- One of four uprights between the deck of a mobile robot and the plate that its arm stands on.
- Datum: top of the deck. The arm plate's underside is 246 mm higher.
- The uprights stand at the corners of a 160 mm square. Deck and arm plate each have a 9 mm hole on the upright's axis; M8 screws reach 20 mm into it from below and 19 mm from above.
- The front pair also carries a computer and a controller by M6 screws in its front face, on its centre line, 85, 111, 146 and 212 mm up. Their positions should stay adjustable.
- Load: the arm's moment of 150 N m, in any direction, and its weight of about 250 N with load.
- Indoors, dry. 40 a year.

A standard 40 x 40 profile with 8 mm slots does this with two saw cuts and two threads. A plain tube would need welded ends and drilled holes for the electronics. The slots take M6 nuts at any height, so a different computer still fits.

The length is 246 mm. All four posts of a robot must be cut to the same stop, and both ends sawn square, since they set the arm plate level.

The profile's 6.8 mm core hole is the right size for M8. I tap it 22 mm deep at each end, so neither the 20 nor the 19 mm screw bottoms.

The worst pull comes from the arm leaning over a corner. The two posts on that diagonal are 226 mm apart, so each takes 150 / 0.226 = 660 N in pull or push, plus about 60 N of weight. That is little for an M8 thread in aluminium.

The screwed ends work hardest when the arm twists its plate about the vertical. Each post then takes 150 / (4 x 0.113) = 330 N sideways, which bends it with 330 x 0.123 = 41 N m at each end. The footing reaches 20 mm from the screw, so this asks for 41 / 0.020 = about 2 kN of clamping; a tightened M8 gives over 10 kN. The 40 mm width is there for stiffness and a broad footing.

The part in FreeCAD (millimetres):

```python
"""Riser post."""

import math
import FreeCAD as App
import Part
from FreeCAD import Vector

DECK = dict(top=479)
RISER = dict(top=725)
POST = dict(size=40, slot=8, lip=4.3, chamber=20, depth=12, core=6.8, thread=22)  # 40 series, slot 8
UP = Vector(0, 0, 1)
DOWN = Vector(0, 0, -1)


def sin(angle):
    return math.sin(math.radians(angle))


def cos(angle):
    return math.cos(math.radians(angle))


def post_section():
    p, half = POST, POST["size"] / 2
    side = [
        (p["slot"] / 2, half),
        (p["slot"] / 2, half - p["lip"]),
        (p["chamber"] / 2, half - p["lip"]),
        (p["chamber"] / 2, half - p["lip"] - 2.5),
        (p["slot"] / 2 + 0.8, half - p["depth"]),
    ]
    side = [(half, half - 2), (half - 2, half)] + side + [(-x, y) for x, y in side[::-1]]
    return [Vector(round(x * cos(a) - y * sin(a), 2), round(x * sin(a) + y * cos(a), 2), 0) for a in (0, 90, 180, 270) for x, y in side]


RISER_POST = RISER["top"] - DECK["top"]
length = RISER_POST

points = post_section()
outline = Part.Face(Part.makePolygon(points + points[:1]))
post = outline.extrude(UP * length)

post = post.cut(Part.makeCylinder(POST["core"] / 2, length, Vector(0, 0, 0), UP))
post = post.cut(Part.makeCylinder(8 / 2, POST["thread"], Vector(0, 0, 0), UP))
post = post.cut(Part.makeCylinder(8 / 2, POST["thread"], Vector(0, 0, length), DOWN))

result = post
Part.show(result)
```
